Needed: the left leg of a small router's fixed gantry, 10,000 a year. Positions are (back, up) in mm from the floor under the base's middle; the inner face is the datum for depth.

- It stands against the outer side of a base rail 3 to 43 high, with T-slots at heights 13 and 33. The rail runs from -145 to 145.
- Two beams, 20 mm square and tapped M5, butt on the inner face at (82, 129) and (82, 193).
- Two 10 mm guide rods, tapped M5, at (57, 129) and (57, 193) reach 3 mm deeper than the beams. Rods and beams share one span, so depth errors bow the rods.
- An 8 mm lead screw at (57, 161) ends here in an 8 x 16 x 5 bearing without thrust.
- The tool hangs forward at -18 and cuts with 20 N. The carriage can hit the inner face with 118 N.

Everything this leg locates meets its inner face, so it is a flat plate routed from that side: 12 mm phenolic laminate, light and easy to cut.

The foot runs from -4 to 72, forward of the beams, because the tool's weight and cutting force act ahead of them. Six M5 screws in two rows hold it to the rail's slots. Above the foot the plate leans back and narrows to 57 mm, which covers the rods and beams.

The rods stand in 10.05 mm sockets, 3 mm deep. That depth is held to ±0.05 mm, since an error there bends the rods. The bearing presses into a 15.94 mm seat, 5 mm deep.

For strength, suppose this leg alone takes the 118 N at the screw, 118 mm above the rail: 13,900 N mm on a 57 x 12 section (1,368 mm³) is 10 MPa.

CAD program (CadQuery, mm):

```python
"""Left upright, lying on its outer face: x runs back and y up the machine, and the inner face is at z = 12."""

import math
import cadquery as cq

PLATE = 12
GRID = 20  # 20-series T-slot profile, slot 6
FOOT_HEIGHT = 3
Y_AXIS_Z = FOOT_HEIGHT + GRID
RAIL_SLOTS_Z = (Y_AXIS_Z - GRID / 2, Y_AXIS_Z + GRID / 2)
X_AXIS_Y, X_AXIS_Z, X_ROD_OFFSET, BEAM_Y = 57, 161, 32, 82
X_RODS_Z = (X_AXIS_Z - X_ROD_OFFSET, X_AXIS_Z + X_ROD_OFFSET)
UPRIGHT = [(-4, FOOT_HEIGHT, 3), (72, FOOT_HEIGHT, 3), (72, 52, 8), (93, 81, 8), (93, 205, 3), (36, 205, 8), (36, 103, 8), (-4, 54, 8)]  # back, up, corner radius
FOOT_SCREWS_Y = (4, 34, 64)
M5_CLEAR = 5.5
LEAD_IN = 0.5
ROD = 10
ROD_SOCKET, ROD_SINK = ROD + 0.05, 3  # each guide rod stands in a socket at both ends
END_BEARING, BEARING_WINDOW = (8, 16, 5), 13  # 688
PRESS = 0.06


def near(edge, spots):
    """Whether the edge is centred on one of the (x, y) spots."""
    center = edge.Center()
    return any(math.dist((center.x, center.y), spot) < 0.01 for spot in spots)


def rounded(corners, thickness):
    """A plate from (x, y, radius) corners."""
    body = cq.Workplane("XY").polyline([c[:2] for c in corners]).close().extrude(thickness)
    for radius in sorted({c[2] for c in corners} - {0}):
        spots = [c[:2] for c in corners if c[2] == radius]
        body = body.edges("|Z").filter(lambda e: near(e, spots)).fillet(radius)
    return body


def upright_outline(hand):
    """Corners of the left (1) or right (-1) upright, seen from inside."""
    return [(hand * y, z, r) for y, z, r in UPRIGHT][::hand]


def upright_rods(hand):
    return [(hand * X_AXIS_Y, z) for z in X_RODS_Z]


def upright_holes(hand):
    return [(hand * y, z) for z in RAIL_SLOTS_Z for y in FOOT_SCREWS_Y] + [(hand * BEAM_Y, z) for z in X_RODS_Z] + upright_rods(hand)


outline = upright_outline(1)
holes = upright_holes(1)
rods = upright_rods(1)
axis = (X_AXIS_Y, X_AXIS_Z)

plate = (
    rounded(outline, PLATE)
    .faces(">Z").workplane(origin=(0, 0, PLATE))
    .pushPoints(holes).hole(M5_CLEAR)
    .faces(">Z").workplane(origin=(0, 0, PLATE))
    .pushPoints(rods).hole(ROD_SOCKET, ROD_SINK)
    .faces(">Z").workplane(origin=(0, 0, PLATE))
    .pushPoints([axis]).cboreHole(BEARING_WINDOW, END_BEARING[1] - PRESS, END_BEARING[2])
)

result = (
    plate.faces(">Z").edges("%CIRCLE")
    .filter(lambda e: near(e, [axis, *rods]))
    .chamfer(LEAD_IN)
)
```
